- Carries the pull from a hand lever to the swinging blade of grass shears.
- Datum: the centre of the lever's cross hole. The lever is a channel 21 mm wide with 2 mm walls, pierced through both.
- The blade's eye, in 2 mm steel, lies 65.4 mm ahead, 20.7 mm to one side and 15.9 mm toward the blades' side when open.
- The lever end swings 29.5° in an upright plane, the blade end 32° in a level one. Both joints must allow the tilt.
- Both parts have room for holes up to 5 mm.
- A handle up to 31 mm wide, on the same centre plane, lies between the two ends.
- Pull: 760 N with the blades jammed open, 540 N shut. It also pushes the blade open.
- It must not come out of either hole. Wet and soil. 100,000 a year.

Two joints that tilt in crossed planes would need ball ends, but round wire in oversize holes does the same at these small angles. So the link is one bent wire.

It has to pass outside the handle, which puts the pull 10.2 mm beyond the lever's wall. In 4 mm wire an unsupported leg would reach 760 × 10.2/6.28 = 1,230 MPa. Hardened C45 at 44 HRC yields at about 1,250. I therefore run the leg through both walls and drill its end for a 1.2 mm split pin, with a washer under it. That takes side pull and brings the bending down to an estimated 810 MPa. Float of 1.1 mm allows for the eye's swing.

The other end is a 120° hook with a 5.5 mm tail, which stays in the eye without a loose part.

Bends have a 3 mm inside radius. The wire is formed soft, drilled, hardened, zinc plated and baked against hydrogen embrittlement.

The part in FreeCAD (millimetres):

```python
"""Link."""

import FreeCAD as App
import Part
from FreeCAD import Vector
from math import asin, cos, degrees, radians, sin, sqrt, tan

HINGE = Vector(73, 0, -44.5)
LEVER_WIDTH = 21
LEVER_ARM = Vector(-14.5, 0, 26)
BLADE_T = 2
PIVOT, BLADE_SWING = Vector(0, 3.5, 0), 32
EAR_ROOT, EAR_BEND, EAR_BEND_R = 14.5, 10, 3.5
EAR_EYE = (7, 9)
LINK_WIRE, LINK_BEND_R, LINK_OFFSET = 4, 5, 17
HOOK_BEND, HOOK_LEAN, HOOK_TAIL, HOOK_LEAD = 120, 15, 5.5, 0.1  # the lead centres the curved wire in the eye
LINK_FLOAT, WASHER_T, SPLIT_PIN_D, SPLIT_HOLE, SPLIT_HOLE_END = 1.1, 0.8, 1, 1.2, 2.5


def move(x, y, z):
    return App.Placement(Vector(x, y, z), App.Rotation())


def turn(axis, angle):
    return App.Placement(Vector(0, 0, 0), App.Rotation(Vector(*axis), angle))


EAR = (
    move(0, EAR_ROOT, BLADE_T + EAR_BEND_R)
    * turn((1, 0, 0), EAR_BEND)
    * move(0, 0, -BLADE_T - EAR_BEND_R)
)
BLADE_OPEN = move(*PIVOT) * turn((0, 0, 1), -BLADE_SWING) * turn((1, 0, 0), 180)
EYE_OPEN = BLADE_OPEN * EAR * move(*EAR_EYE, BLADE_T / 2)
KNEE = HINGE + LEVER_ARM - Vector(0, LINK_OFFSET, 0)
REACH = EYE_OPEN.Base - KNEE


def polar(length, angle):
    return Vector(length * cos(radians(angle)), length * sin(radians(angle)), 0)


EYE_AXIS = EYE_OPEN.Rotation.multVec(Vector(0, 0, 1))
HOOK = App.Rotation(REACH, Vector(), EYE_AXIS.cross(REACH), "ZXY")  # the hook's plane, square to the ear
HOOK_CENTRE = Vector(REACH.Length + HOOK_LEAD, 0, 0) + polar(LINK_BEND_R, 180 - HOOK_LEAN)
SHANK_SLOPE = degrees(asin(HOOK_CENTRE.y / HOOK_CENTRE.Length) - asin(LINK_BEND_R / HOOK_CENTRE.Length))
SHANK = HOOK.multVec(polar(1, SHANK_SLOPE))
WASHER_Y = LINK_OFFSET + LEVER_WIDTH / 2 + LINK_FLOAT
SPLIT_PIN_AT = Vector(0, WASHER_Y + WASHER_T + SPLIT_PIN_D / 2, 0)
SPLIT_PIN_AXIS = Vector(SHANK.x, 0, SHANK.z).normalize()


def link_corners():
    """A leg through the lever, a shank, and a hook that curls through the blade's eye.

    The origin is the knee, where the centre lines of leg and shank meet: 17 mm from the brief's datum, toward the eye's side.
    """
    setback = LINK_BEND_R * tan(radians(HOOK_BEND / 2))
    corner = polar(sqrt(HOOK_CENTRE.Length**2 - LINK_BEND_R**2) + setback, SHANK_SLOPE)
    tail = corner + polar(setback + HOOK_TAIL, SHANK_SLOPE + HOOK_BEND)
    return [
        Vector(0, SPLIT_PIN_AT.y + SPLIT_HOLE_END, 0),
        Vector(0, 0, 0),
        HOOK.multVec(corner),
        HOOK.multVec(tail),
    ]


def rounded_path(points, radius):
    """A wire through the points, with an arc at each inner corner."""
    edges = []
    start = points[0]
    for before, corner, after in zip(points, points[1:], points[2:]):
        back = (before - corner).normalize()
        ahead = (after - corner).normalize()
        half = back.getAngle(ahead) / 2
        setback = radius / tan(half)
        middle = corner + (back + ahead).normalize() * (radius / sin(half) - radius)
        arc_start = corner + back * setback
        arc_end = corner + ahead * setback
        edges.append(Part.LineSegment(start, arc_start).toShape())
        edges.append(Part.Arc(arc_start, middle, arc_end).toShape())
        start = arc_end
    edges.append(Part.LineSegment(start, points[-1]).toShape())
    return Part.Wire(edges)


corners = link_corners()
path = rounded_path(corners, LINK_BEND_R)
profile = Part.Wire([Part.makeCircle(LINK_WIRE / 2, corners[0], Vector(0, -1, 0))])
link = path.makePipeShell([profile], True, False)

split_hole = Part.makeCylinder(
    SPLIT_HOLE / 2, 2 * LINK_WIRE, SPLIT_PIN_AT - SPLIT_PIN_AXIS * LINK_WIRE, SPLIT_PIN_AXIS
)
result = link.cut(split_hole)
Part.show(result)
```
